Under a 24 V vehicle, two copper pads ride onto a charging station's sprung contacts. Your part carries the pads and insulates them from the steel floor and from each other. They take 30 A at 29 V, just above a dusty shop floor.

Take the pads' upper face as z = 0 and the point midway between them as the origin.
- Pads: 30 mm wide, centred at x = ±25, each with M5 screws at y = ±30.
- Round each screw stands a brass ferrule that carries the current up: barrel 9.8 mm in diameter and 18.6 mm long, then a flange 16 mm across and 3 mm thick. It must stand on the pad.
- Vehicle floor: underside at z = 20, with a 90 × 90 mm opening in the middle and M5 threads at x = ±60, y = ±55.

200 a year.

Phenolic laminate insulates and is stiff enough to hang the pads from. The 20 mm sheet fills the space between pads and floor. It is cut to 140 × 130 mm with 8 mm corners, then drilled and spot-faced on a mill.

If the pad screws squeezed the laminate, they would slacken as it settled, and the joint would run hot. So the clamping has to go metal on metal. The ferrules pass through 10 mm holes, and their flanges lie over 18 mm spot faces. I measure these 18.5 mm up from the pads' face, not down from the top, so the sheet's thickness tolerance doesn't count. The 18.6 mm barrel then stands on the pad, and its flange stays 0.1 mm clear of the laminate.

Four 5.5 mm holes take the floor screws. Their heads are about 15 mm from the edge of a live pad.

CAD program (CadQuery, mm):

```python
"""Contact block."""

import cadquery as cq

CHARGE_W, CHARGE_L, CHARGE_T = 140, 130, 20
PAD_X = 25
FERRULE_D = 10
FERRULE_SEAT_D = 18
FERRULE_SEAT_Z = 18.5
CLEAR = {3: 3.4, 4: 4.5, 5: 5.5, 6: 6.6, 8: 9, 10: 11}


def make_contact_block():
    return (
        cq.Workplane("XY")
        .box(CHARGE_W, CHARGE_L, CHARGE_T, centered=(True, True, False))
        .edges("|Z")
        .fillet(8)
        .faces(">Z")
        .workplane(origin=(0, 0, CHARGE_T))
        .rarray(CHARGE_W - 20, CHARGE_L - 20, 2, 2)
        .hole(CLEAR[5])
        .rarray(2 * PAD_X, 60, 2, 2)
        .cboreHole(FERRULE_D, FERRULE_SEAT_D, CHARGE_T - FERRULE_SEAT_Z)
    )


result = make_contact_block()
```
